As a deck of cards runs low, the feed wheel beneath it loses its grip. This part lies loose on top and keeps the cards pressed down to the last one. Datum: the middle of the deck, x toward the exit.

Cards are 88.9 x 63.5 mm with 3.2 mm corners. The wheel touches the lowest card at x 39.5; the other support is a rail whose near edge is at x -41.2. With a single card left, the wheel must feel at least 0.7 N. A steel bar, 20 x 50 x 10 mm and 78 g, is supplied for this and has to be held.

The pocket round the cards is 91 x 66 mm, and a full deck leaves 23 mm below its rim. Players lift the part out with two fingers at every reload. It must not mark the cards. Two a year.

The bar works best close to the wheel, so its seat lies close to the plate's front edge, with the bar's middle at x 32. The wheel then feels 0.77 x 73.2 / 80.7 = 0.70 N from the bar, and a little more from the print.

The part also fits the pocket back to front. Reversed, the bar gives the wheel only 0.77 x 9.2 / 80.7 = 0.09 N and the print less than 0.1 N more, far short of 0.7 N. So an arrow toward the exit, 20 mm long and 0.6 mm deep, is sunk into the plate's top behind the rib and shows players which way the part goes. The plate keeps 1.4 mm under it.

The plate has the outline of a card and is 2 mm thick, so it follows the deck down the pocket without tipping or catching. It is printed in PLA on its sole: the bed leaves that face smooth for the cards, and a 0.3 mm chamfer takes off the sharp edge.

Walls 1.6 mm thick surround the bar with 0.3 mm of play, and glue holds it. A rib, 3 mm thick and 10 high, runs 28 mm back from the seat as a grip for two fingers. The whole part stands 12 mm high and stays 11 mm under the rim on a full deck.

The model, in CadQuery:

```python
"""Deck weight. A plate of the cards' size that lies on the deck, with a seat for the steel bar, a rib to lift it by and an arrow toward the exit"""

import cadquery as cq

SLIDE = 0.3
LEAD_IN = 0.4
CARD_L = 88.9
CARD_W = 63.5
CARD_R = 3.2
WEIGHT_BAR, WEIGHT_BAR_X = (20, 50, 10), 32  # steel, over the wheel, which feels 0.8 N in all with the last card and 1.3 N with a full deck
WEIGHT_T, WEIGHT_WALL, WEIGHT_GRIP = 2, 1.6, (30, 3)
WEIGHT_ARROW, WEIGHT_ARROW_X = (20, 12, 0.6), -22  # back to front, the wheel would feel less than 0.2 N with the last card
UP = (True, True, False)

long, wide, high = WEIGHT_BAR
weight = (
    cq.Workplane("XY")
    .box(CARD_L, CARD_W, WEIGHT_T, centered=UP)
    .edges("|Z")
    .fillet(CARD_R)
    .faces("<Z")
    .edges()
    .chamfer(0.3)
)
seat = (
    cq.Workplane("XY", origin=(WEIGHT_BAR_X, 0, WEIGHT_T))
    .box(long + SLIDE + 2 * WEIGHT_WALL, wide + SLIDE + 2 * WEIGHT_WALL, high, centered=UP)
    .edges("|Z")
    .fillet(WEIGHT_WALL)
)
grip = (
    cq.Workplane("XY", origin=(WEIGHT_BAR_X - (long + WEIGHT_GRIP[0]) / 2, 0, WEIGHT_T))
    .box(*WEIGHT_GRIP, high, centered=UP)
    .edges("|Z")
    .fillet(1)
)
bar = cq.Workplane("XY", origin=(WEIGHT_BAR_X, 0, WEIGHT_T)).box(long + SLIDE, wide + SLIDE, high, centered=UP)
weight = weight.union(seat.union(grip)).cut(bar)
weight = weight.newObject(weight.faces(">Z").val().innerWires()[0].Edges()).chamfer(LEAD_IN)

along, across, deep = WEIGHT_ARROW
arrow = (  # arrow toward the exit
    cq.Workplane("XY", origin=(WEIGHT_ARROW_X, 0, WEIGHT_T))
    .polyline([(-along / 2, -across / 6), (0, -across / 6), (0, -across / 2), (along / 2, 0), (0, across / 2), (0, across / 6), (-along / 2, across / 6)])
    .close()
    .extrude(-deep)
)

result = weight.cut(arrow)
```
